- A small door over the digits and keys on a drive's front. The digits must be readable through it when it is shut.
- Datum, in mm: x back from the front face, y up from the lower end, z across the 40 wide front.
- It hangs in a bezel whose sides lie at z 2.1 and 37.9. Each side has a 2.6 hole on the hinge axis at x 8, y 4.5, and a conical dimple 0.35 deep, 2.8 in front of the hole and 2.3 above it.
- The keys stand forward to x 2.3. The shell's edge above the door is at y 25.2. Beside the bezel the shell's lower end wall is cut back to x 12.6; the heels of the open door stop on that edge.
- Opens 90 degrees by one finger and stays shut by itself.
- Must go on and come off from the front, without tools.
- Indoor cabinet; 20,000 a year.

To read digits through a closed door I need a clear plastic, and the hinge needs one that springs. Smoked polycarbonate does both, so door, pivots and catch are one moulding.

The face is 1.5 mm thick at the hinge and thins to 1.3 mm at its upper edge, for draft. At the keys it is just under 1.4 mm, which leaves 0.9 mm to them. Two cheeks of 1.5 mm reach back past the bezel's sides. Each carries a 2.4 mm pivot that enters its hole by 1.1 mm, and a cone that sits 0.3 mm deep in the dimple and holds the door shut.

The pivots are bevelled on the side that meets the bezel when the flap is pushed on half open; the bevel spreads the cheeks. To take it off, a cheek is spread by hand. The bevel lies opposite the cone, where the catch doesn't load it.

A ridged tab, 10 mm wide and 1.5 mm proud, gives the finger a hold, and a small gusset backs it.

The part in CadQuery (millimetres):

```python
"""Flap. x and y are the brief's; z is the brief's plus 10, so the front runs from z 10 to 50."""

import math
import cadquery as cq

WIDTH = 50
NOSE = 10
FLAP_H, FLAP_T, CHEEK, CHEEK_T, HINGE = 25, 1.5, 5.5, 1.5, (8, 4.5)
GRIP, GRIP_RAMP, GRIP_RIDGES, RIDGE_PITCH = (1.5, 3.5, 10), 2, 3, 1.5  # the finger tab: how far it stands out, its height and width
PIVOT_D, PIVOT_IN, PIVOT_PLAY = 2.4, 1.1, 0.2
NUB_R, NUB_ANGLE, NUB_IN, NUB_TIP = 3.6, 140, 0.3, 0.4  # the detent, from the pivot; about 4 N at the tab
BEZEL_Z = (12.1, 47.9)


def polar(r, angle):
    return r * math.cos(math.radians(angle)), r * math.sin(math.radians(angle))


def block(x, y, z):
    """A box between the pairs x, y and z."""
    return cq.Workplane("XY", origin=(x[0], y[0], z[0])).box(x[1] - x[0], y[1] - y[0], z[1] - z[0], centered=False)


def post(d, z0, z1):
    """A round boss from z0 to z1."""
    return cq.Workplane("XY", origin=(0, 0, z0)).circle(d / 2).extrude(z1 - z0)


SIDES = (-1, 1)
NUB_AT, HALF_OPEN = polar(NUB_R, NUB_ANGLE), 180 - NUB_ANGLE  # the pivot's bevel lies opposite the nub, where the detent doesn't load it
CHEEK_GAP = BEZEL_Z[0] - NOSE - CHEEK_T


def bezel_side(piece, side):
    """Puts a piece on the hinge's axis in one side of the bezel, with z inward."""
    if side > 0:
        piece = piece.rotate((0, 0, 0), (1, 0, 0), 180)
    return piece.translate((*HINGE, BEZEL_Z[side > 0]))


def nub(side):
    """A cone of 45 degrees on a cheek."""
    root, tip = -CHEEK_GAP - 0.2, NUB_IN
    cone = cq.Solid.makeCone(
        NUB_TIP / 2 + tip - root, NUB_TIP / 2, tip - root, cq.Vector(NUB_AT[0], -side * NUB_AT[1], root), cq.Vector(0, 0, 1)
    )
    return bezel_side(cq.Workplane(obj=cone), side)


def pivot(side):
    """A stub on a shoulder. Its bevel spreads the cheek as the flap is pushed on half open; spread by hand, the cheek lets it go."""
    r = PIVOT_D / 2
    bevel = (
        cq.Workplane("XZ")
        .polyline([(r, -PIVOT_PLAY / 2), (r, PIVOT_IN), (0, PIVOT_IN)])
        .close()
        .extrude(r, both=True)
        .rotate((0, 0, 0), (0, 0, 1), side * HALF_OPEN)
    )
    stub = post(PIVOT_D + 0.8, -CHEEK_GAP - 0.2, -PIVOT_PLAY).union(post(PIVOT_D, -CHEEK_GAP, PIVOT_IN)).cut(bevel)
    return bezel_side(stub, side)


def flap_inside():
    """The room between the cheeks; it widens from pivot and nub towards both ends."""
    r = 0.4
    sections = []
    for y, draft in ((0, 0.05), (HINGE[1], 0), (HINGE[1] + NUB_AT[1], 0), (FLAP_H, 0.2)):
        x, low, high = FLAP_T - draft, NOSE + CHEEK_T - draft, WIDTH - CHEEK_T + draft
        section = (
            cq.Workplane("XZ", origin=(0, y, 0))
            .moveTo(x + r, low)
            .lineTo(14, low)
            .lineTo(14, high)
            .lineTo(x + r, high)
            .tangentArcPoint((x, high - r), relative=False)
            .lineTo(x, low + r)
            .tangentArcPoint((x + r, low), relative=False)
            .close()
        )
        sections.append(section.val())
    return cq.Workplane(obj=cq.Solid.makeLoft(sections, True))


(x, y), (out, high, wide) = HINGE, GRIP
flap = (
    cq.Workplane("XY", origin=(0, 0, NOSE))
    .lineTo(x, 0)
    .threePointArc((x + y, y), (CHEEK, y + math.sqrt(y**2 - (x - CHEEK) ** 2)))
    .lineTo(CHEEK, FLAP_H)
    .lineTo(0, FLAP_H)
    .close()
    .extrude(WIDTH - NOSE)
    .cut(flap_inside())
)
for side in SIDES:
    flap = flap.union(pivot(side)).union(nub(side))

# finger tab
tab = block((-out, 0), (FLAP_H - high, FLAP_H), (NOSE - 1, NOSE - 1 + wide)).union(
    block((0, FLAP_T), (FLAP_H - high, FLAP_H), (NOSE - 1, NOSE))
)
# its gusset
gusset = (
    cq.Workplane("XY", origin=(0, 0, NOSE))
    .polyline([(0, FLAP_H - high - GRIP_RAMP), (0, FLAP_H - high), (-out, FLAP_H - high)])
    .close()
    .extrude(CHEEK_T)
)
ridges = (
    cq.Workplane("YZ", origin=(-out, 0, 0))
    .pushPoints([(FLAP_H - high / 2, NOSE + (k + 0.5) * RIDGE_PITCH) for k in range(GRIP_RIDGES)])
    .rect(high, RIDGE_PITCH / 2)
    .extrude(-0.3)
)

result = flap.union(tab).union(gusset).union(ridges)
```
